This is the front section of an oil-fed glass cutter: it guides the sliding head, shuts off the oil, and is where the fingers rest. Positions are from the handle's front face, minus being forward.

- Handle: M9 x 1.25 thread to 5.7 mm, a step at 7.6 mm to tighten on, and a 7 x 2 O-ring at the mouth, with 1.4 mm left between the faces. The mouth is countersunk 10.4 mm wide at 120 degrees, which wedges the ring inward.
- Stem: 3.47 mm round. Its tail is 4 mm square, corners on 5.4 mm, and at rest fills 3.6 to 7.6 mm. A 4 mm round collar 1 mm long lies ahead of it, then a 2.5 x 1 O-ring, which must seal at rest.
- The stem moves back 1.5 mm and swings 15 to 30 degrees in all.
- The head's flat back, 5 mm thick, must stop on this part at -26.7 mm.
- Spring: 4.8 mm outside, 5.5 mm long at rest, 4 mm at the stop.
- Load: 60 N at 40 degrees to the axis, 24 mm ahead of the head's back.
- Grip at most 14 mm; 20,000 a year.

Brass C360 turns quickly, slides well on a steel stem and stands oil. Ribbed 10 mm rod with turned ring grooves gives the grip.

The guide is reamed to 3.5 mm and kept 24 mm long, because a short one would raise the side reactions and make the stem stick. It opens rearward into a 90 degree seat for the O-ring. Guide and seat are cut from the same side.

The tail turns in a broached 4.6 mm square, which stops it after 10.6 degrees each way. Below the square, a 6 x 1.5 mm undercut lets the broach run out and its chips fall free. It leaves 0.73 mm of brass under the thread's root, the thinnest place.

At the nose, a pocket 5.2 mm wide and 4 mm deep swallows the spring at full stroke, so the 7 mm rim takes the scoring force. The thread relief, 7.2 mm across, doubles as the front ring's seat.

The part in CadQuery (millimetres):

```python
"""Valve body. Origin on the axis at its shoulder, 1.4 mm ahead of the handle's front face; the nose points to -X."""

import math
import cadquery as cq

NOSE_THREAD, NOSE_PITCH, NOSE_RELIEF_D = 9, 1.25, 7.2
NOSE_SHANK_L = 9
RELIEF_L = 2
LEAD_IN = 0.65  # a thread's chamfer, in pitches
RUN_OUT = 0.4  # turned cones run out this far above the ribs, on the diameter
BODY_D, BODY_RIBS, BODY_FLUTE = 10, 30, 0.3
BODY_PITCH, BODY_ROWS, BODY_ROOT_D, GROOVE_R = 1.1, 17, 9.5, 0.5
BODY_L, NECK_D, NECK_L = 25.3, 9.3, 1.2
NOSE_D, CONE_D, CONE_L = 7, BODY_D + RUN_OUT, 3.6
GRID_X = -BODY_ROWS * BODY_PITCH
BAND_GROOVE_X = GRID_X - NECK_L - BODY_PITCH
POCKET_D, POCKET_L, GUIDE_D = 5.2, 4, 3.5  # spring pocket, and reamed guide for the stem
WELL_D = 4.8  # ends in the valve's 90 degree seat
SQUARE_AF, SQUARE_R, SQUARE_L = 4.6, 0.8, 3.5  # broached in the well's mouth; ends the swivel
CHIP_ROOM_D, CHIP_ROOM_L = 6, 1.5  # undercut below the square: the broach runs out in it and its chips fall free
POPPET_L = 4
BACKING_L = 1
VALVE_CORD = 1
VALVE_SQUEEZE = 0.12
RING_HALF = VALVE_CORD * (1 - VALVE_SQUEEZE) / 2
RING_X = NOSE_SHANK_L - POPPET_L - BACKING_L - RING_HALF
SEAT_X = RING_X - RING_HALF * math.sqrt(2)


def ribbed(d, count, depth):
    """Section of a bar with lengthwise 90 degree flutes."""
    flute = [(d / 2, -2 * depth / d), (d / 2 - depth, 0), (d / 2, 2 * depth / d)]
    polar = [(r, math.tau * i / count + a) for i in range(count) for r, a in flute]
    return [(r * math.cos(a), r * math.sin(a)) for r, a in polar]


def shank(way, length, thread_d, pitch, relief_d):
    """Half outline (x, r) of a relief and a male thread, from the shoulder outward."""
    lead = LEAD_IN * pitch
    outline = [(0, relief_d), (RELIEF_L, relief_d), (RELIEF_L, thread_d),
               (length - lead, thread_d), (length, thread_d - 2 * lead)]
    return [(way * x, d / 2) for x, d in outline]


well_x, pocket_x = SEAT_X + (WELL_D - GUIDE_D) / 2, POCKET_L - BODY_L
grooves = [BAND_GROOVE_X, *(GRID_X + BODY_PITCH * i for i in range(1, BODY_ROWS))]
x_axis = ((0, 0, 0), (1, 0, 0))

turned = (
    cq.Workplane("XY")
    .polyline([(-BODY_L, POCKET_D / 2), (-BODY_L, NOSE_D / 2), (CONE_L - BODY_L, CONE_D / 2), (0, CONE_D / 2),
               *shank(1, NOSE_SHANK_L, NOSE_THREAD, NOSE_PITCH, NOSE_RELIEF_D), (NOSE_SHANK_L, WELL_D / 2),
               (well_x, WELL_D / 2), (SEAT_X, GUIDE_D / 2), (pocket_x, GUIDE_D / 2), (pocket_x, POCKET_D / 2)])
    .close()
    .revolve(360, *x_axis)
)
neck = (
    cq.Workplane("XY")
    .moveTo(GRID_X - NECK_L, NECK_D / 2)
    .rect(NECK_L, NECK_L, centered=False)
    .revolve(360, *x_axis)
)
groove_rings = (
    cq.Workplane("XY")
    .pushPoints([(x, BODY_ROOT_D / 2 + GROOVE_R) for x in grooves])
    .circle(GROOVE_R)
    .revolve(360, *x_axis)
)
chip_room = (
    cq.Workplane("YZ", origin=(NOSE_SHANK_L - SQUARE_L, 0, 0))
    .circle(CHIP_ROOM_D / 2)
    .extrude(-CHIP_ROOM_L)
)
square = (
    cq.Workplane("YZ", origin=(NOSE_SHANK_L, 0, 0))
    .placeSketch(cq.Sketch().rect(SQUARE_AF, SQUARE_AF).vertices().fillet(SQUARE_R))
    .extrude(-SQUARE_L)
)

result = (
    cq.Workplane("YZ", origin=(-BODY_L, 0, 0))
    .polyline(ribbed(BODY_D, BODY_RIBS, BODY_FLUTE))
    .close()
    .extrude(BODY_L + NOSE_SHANK_L)
    .intersect(turned.cut(neck).cut(groove_rings).cut(chip_room))
    .cut(square)
)
```
